The outer skin of the left leaf in a hospital robot's double door closes half of an opening 492 mm wide and 662 mm high, in a body whose front is bowed to a 1,000 mm radius and turns into 75 mm corners 220 mm from the middle. The opening's foot is an arc of 803 mm radius, lowest in the middle, with 73 mm corners; its top corners are 28 mm, and its head steps down 9 mm for a light between about 112 and 98 mm from the middle. Behind the skin a hinged metal panel carries it, touching it 4 and 210 mm from the middle and ending 47 mm above the skin's lowest point; below the panel, the edge of a fixed metal deck lies 6 mm behind the closed skin; people push the free edge with up to 100 N, the surface is wiped with dilute chlorine, and 200 are made yearly.

What shows is a large, thin, curved skin, so it is thermoformed from ABS, 3 mm thick, and routed to its outline; at 200 a year an injection tool this size wouldn't pay. The skin follows the body's bow and wraps into the corner over its last 23 mm, standing 2 mm proud of the body.

The outline repeats the opening 3 mm further in: an 800 mm arc at the foot, a 70 mm lower corner, a 25 mm upper one, and the 9 mm step in the head that clears the light. At the middle the leaf ends 1 mm short of the centre plane, which leaves 2 mm between the pair.

The free edge reaches only 3 mm past the panel's contact line, so beside the panel a push there goes into the metal and hardly bends the plastic. At the foot, though, the skin hangs 47 mm below the panel, and alone it would be too weak: 100 N at its tip, spread over a root some 47 mm wide, gives 100 × 47 / (47 × 3² / 6) = 67 MPa, where ABS yields at about 40. So an ABS stiffener 60 mm long is bonded there, at the free edge. A 3 mm strip doubles the skin right down to its foot, since a shorter one would leave a bare strip as weak as before; at the strip's top a ledge 10 mm thick reaches 30 mm back from the skin and is bonded under the panel's bottom rib. The doubled skin hangs 37 mm below the ledge and bends at 100 × 37 / (37 × 6² / 6) = 17 MPa; the ledge takes the push into the rib at 100 × 47 / (47 × 10² / 6) = 6 MPa. The strip leaves 3 mm to the deck's edge, and the ledge passes 6 mm above the deck. Elsewhere the back stays smooth, without bosses, for bonding to the panel and its ribs.

The part in FreeCAD (millimetres):

```python
"""Left door."""

import math

import FreeCAD as App
import Part
from FreeCAD import Vector

AHEAD = Vector(0, 1, 0)
SEAM = 2
WALL = 3
HALF_W, FRONT, WAIST_Y, TAPER = 285, 375, 25, 1.5  # the sides taper by the forming tool's draft
FRONT_R, FRONT_CORNER = 1000, 75
DOOR_X = 243
DOOR_Z = (232, 888)
DOOR_PROUD = 2
DOOR_BOW, DOOR_LOW_R, DOOR_TOP_R, DOOR_NOTCH = 800, 70, 25, (112, 9)
STIFFENER_X, STIFFENER_Y, STIFFENER_TOP, STIFFENER_LEDGE = 61, 344, 278.9, 10  # at the free edge's foot, a bond line under the panel's bottom rib


def tan(degrees):
    return math.tan(math.radians(degrees))


def polar(radius, degrees):
    angle = math.radians(degrees)
    return Vector(radius * math.cos(angle), radius * math.sin(angle), 0)


def slab(x0, x1, y0, y1, z0, z1):
    return Part.makeBox(x1 - x0, y1 - y0, z1 - z0, Vector(x0, y0, z0))


def corner_centre(end, bow, corner):
    y = end
    for _ in range(12):
        x = HALF_W - abs(y - WAIST_Y) * tan(TAPER) - corner / math.cos(math.radians(TAPER))
        y = end - bow + math.sqrt((bow - corner) ** 2 - x * x)
    return Vector(x, y, 0)


def plan(inset=0):
    """The body's outline ahead of the waist: a bowed front, round corners and sides that taper from the waist."""
    front = corner_centre(FRONT, FRONT_R, FRONT_CORNER)
    radius = FRONT_CORNER - inset
    bow_angle = math.degrees(math.atan2(front.y - (FRONT - FRONT_R), front.x))
    a = front + polar(radius, bow_angle)
    middle = front + polar(radius, (bow_angle + TAPER) / 2)
    b = front + polar(radius, TAPER)
    waist = Vector(HALF_W - inset / math.cos(math.radians(TAPER)), WAIST_Y, 0)
    left_a, left_middle, left_b, left_waist = [Vector(-p.x, p.y, 0) for p in (a, middle, b, waist)]
    return Part.Face(Part.Wire([
        Part.makeLine(left_waist, waist),
        Part.makeLine(waist, b),
        Part.Arc(b, middle, a).toShape(),
        Part.Arc(a, Vector(0, FRONT - inset, 0), left_a).toShape(),
        Part.Arc(left_a, left_middle, left_b).toShape(),
        Part.makeLine(left_b, left_waist),
    ]))


def door_form(wall):
    z0, z1 = DOOR_Z[0] - 60, DOOR_Z[1] + 60
    return plan(wall - DOOR_PROUD).translated(Vector(0, 0, z0)).extrude(Vector(0, 0, z1 - z0))


def door_outline():
    """The right door in (x, z), drawn out along y: a bowed foot with a wide corner, a tight top corner and a shallow notch in the head."""
    x, (low, top), (notch_x, notch) = DOOR_X, DOOR_Z, DOOR_NOTCH

    def foot(u):
        return Vector(u, 0, low + DOOR_BOW - math.sqrt(DOOR_BOW ** 2 - u * u))

    seam = SEAM / 2
    head = [Vector(x, 0, top), Vector(notch_x, 0, top), Vector(notch_x - 1.5 * notch, 0, top - notch)]
    bow = Part.Arc(foot(seam), foot(x / 2), foot(x)).toShape()
    rest = Part.makePolygon([foot(x), *head, Vector(seam, 0, top - notch), foot(seam)])
    solid = Part.Face(Part.Wire([bow] + rest.Edges)).extrude(AHEAD * 400)
    for corner, radius in ((foot(x), DOOR_LOW_R), (head[0], DOOR_TOP_R), (head[1], 10), (head[2], 10)):
        centre = corner + AHEAD * 200
        edges = [e for e in solid.Edges if e.CenterOfMass.distanceToPoint(centre) < 0.01]
        solid = solid.makeFillet(radius, edges)
    return solid


door = door_form(0).cut(door_form(WALL))
# the bonded stiffener: a block that runs into the skin, cut back below its ledge to a strip one wall thick
stiffener = door_form(WALL / 2).common(slab(0, STIFFENER_X, STIFFENER_Y, 400, DOOR_Z[0] - 10, STIFFENER_TOP))
door = door.fuse(stiffener)
door = door.cut(door_form(2 * WALL).common(slab(-300, 300, -400, 400, 0, STIFFENER_TOP - STIFFENER_LEDGE)))
door = door.common(door_outline()).removeSplitter()

result = door.mirror(Vector(0, 0, 0), Vector(1, 0, 0))
Part.show(result)
```
